- Job: close a drone's motor pod from below, cool the speed controller inside, and let in the air that a fan above draws through. 18,000 a year.
- Datum: the motor's axis and the pod's lower rim, 62 mm outside and 57.9 mm inside.
- M2.5 screws come down through the pod's bosses, 6.1 mm across at the rim, at 31 mm radius, at 45° to the arm, and reach 5.5 mm below the rim.
- The controller is a disc of 53 mm, and its underside lies 1.6 mm below the rim. Its transistors stand 1 mm high in a field of 8 x 36 mm, centred 12 mm outboard. A soft pad, 1.9 mm thick when pressed, goes under them.
- A lamp shines down 22.5 mm inboard, through a lens with a 4.9 mm spigot.
- The arm's socket begins 28.3 mm inboard of the axis and hangs lower than the rim.
- Each controller carries 7.5 A in hover, 22.5 A at the peak. Dust and grass below.

The pad fixes the floor: 1.6 + 1 + 1.9 = 4.5 mm below the rim. Between floor and rim there is room for air, so the rim of the plate carries 29 short radial fins with slots of about 2 mm between them, and gaps of about 4 mm beside the screw bosses. The pod's air enters there and cools the fins on its way.

Fins this small and close suit die casting, and 18,000 a year pays for the tool. A380 fills them well. They are 1.9 mm thick and lean 4° to leave the die.

Three fins rise into tapered pins, 2.4 mm at the foot, that reach 1.8 mm into the pod and centre the casting. Four bosses meet the rim at the screws and are tapped M2.5 right through, so no nuts hang below. The 2 mm floor follows the pod's outline and is cut straight at the socket. A drilled 5 mm hole takes the lens. Black paint protects the outside.

CAD program (CadQuery, mm):

```python
"""Heat sink. z = 0 lies on the motor's axis, 7.5 mm above the pod's lower rim; +x points outboard."""

import math
import cadquery as cq

CAST_DRAFT = 4
CAST_FILLET = 0.7
POD_R = 31
POD_LOW = -7.5
POD_BOSS = 6.4
POD_FLAT = -28.3
POD_SCREW_ANGLES = (45, 135, 225, 315)
SINK_Z, SINK_T, FIN_T, FIN_L, FIN_PITCH = -14, 2, 1.9, 3, 7.5
PILOT_D = 2.4
PILOT_R = 27.9
PILOT_H = 1.8
SINK_PILOTS = (0, 112.5, 247.5)
LAMP_AT, LENS_D = (-22.5, 0), 5


def tan(angle):
    return math.tan(math.radians(angle))


def swung(point, angle):
    """A point of the plane, turned about the origin."""
    c, s = math.cos(math.radians(angle)), math.sin(math.radians(angle))
    return (point[0] * c - point[1] * s, point[0] * s + point[1] * c)


def ring(radius, angles):
    return [swung((radius, 0), a) for a in angles]


def both_sides(*corners):
    """The corners of a right half, and their mirror images."""
    return [*corners, *((-x, y) for x, y in reversed(corners))]


POD_SCREWS = ring(POD_R, POD_SCREW_ANGLES)


def pod_face(z):
    """The pod's outline: a disc with four ears, cut off at the socket."""
    ear, blend = POD_BOSS / 2, 1.2
    # centre of the blend between disc and ear, seen from an ear on +x
    reach = POD_R + blend
    swing = math.acos((POD_R**2 + reach**2 - (ear + blend) ** 2) / (2 * POD_R * reach))
    share = ear / (ear + blend)
    touch_x = POD_R + (reach * math.cos(swing) - POD_R) * share
    touch_y = reach * math.sin(swing) * share
    swing = math.degrees(swing)
    flat = math.degrees(math.acos(POD_FLAT / POD_R))

    at = 360 - flat
    shape = cq.Workplane("XY", origin=(0, 0, z)).moveTo(*swung((POD_R, 0), at))
    for a in (angle + 180 for angle in POD_SCREW_ANGLES):
        shape = (
            shape.threePointArc(*ring(POD_R, ((at + a - swing) / 2, a - swing)))
            .tangentArcPoint(swung((touch_x, -touch_y), a), relative=False)
            .threePointArc(swung((POD_R + ear, 0), a), swung((touch_x, touch_y), a))
            .tangentArcPoint(swung((POD_R, 0), a + swing), relative=False)
        )
        at = a + swing
    return shape.threePointArc(*ring(POD_R, ((at + 360 + flat) / 2, 360 + flat))).close()


def sink_fin(floor):
    """The fin on +x, with filleted roots."""
    rim = POD_R - 0.3
    lean = (POD_LOW - floor) * tan(CAST_DRAFT)
    side, back = FIN_T / 2, rim - FIN_L
    section = (
        cq.Sketch()
        .polygon(
            both_sides(
                (side + CAST_FILLET, floor - 1),
                (side + CAST_FILLET, floor),
                (side, floor),
                (side - lean, POD_LOW),
            )
            + [(side + CAST_FILLET, floor - 1)]
        )
        .vertices(cq.selectors.BoxSelector((-side - 0.1, floor - 0.1, -1), (side + 0.1, floor + 0.1, 1)))
        .fillet(CAST_FILLET)
    )
    profile = (
        cq.Sketch()
        .polygon(
            [
                (rim, floor - 1),
                (rim, floor),
                (rim - lean, POD_LOW),
                (back + lean, POD_LOW),
                (back, floor),
                (back - CAST_FILLET, floor),
                (back - CAST_FILLET, floor - 1),
                (rim, floor - 1),
            ]
        )
        .vertices(cq.selectors.NearestToPointSelector((back, floor, 0)))
        .fillet(CAST_FILLET)
    )
    return (
        cq.Workplane("YZ")
        .placeSketch(section)
        .extrude(POD_R)
        .intersect(cq.Workplane("XZ").placeSketch(profile).extrude(FIN_T, both=True))
    )


def sink_casting():
    """Three fins run up into pilots that centre it in the pod."""
    floor = SINK_Z + SINK_T
    fins = [a * FIN_PITCH for a in range(-20, 21) if abs((a * FIN_PITCH) % 90 - 45) > FIN_PITCH]
    piece = pod_face(SINK_Z).extrude(SINK_T, taper=CAST_DRAFT)
    fin = sink_fin(floor)
    for angle in fins:
        piece = piece.union(fin.rotate((0, 0, 0), (0, 0, 1), angle))
    bosses = (
        cq.Workplane("XY", origin=(0, 0, floor))
        .pushPoints(POD_SCREWS)
        .circle((POD_BOSS - 0.4) / 2)
        .extrude(POD_LOW - floor, taper=3)
    )
    pilots = (
        cq.Workplane("XY", origin=(0, 0, floor))
        .pushPoints(ring(PILOT_R, SINK_PILOTS))
        .circle(PILOT_D / 2)
        .extrude(POD_LOW + PILOT_H - floor, taper=CAST_DRAFT)
    )
    return piece.union(bosses).union(pilots)


def make_heat_sink():
    return (
        sink_casting()
        .copyWorkplane(cq.Workplane("XY", origin=(0, 0, POD_LOW)))
        .pushPoints(POD_SCREWS)
        .hole(2.5)
        .pushPoints([LAMP_AT])
        .hole(LENS_D)
    )


result = make_heat_sink()
```
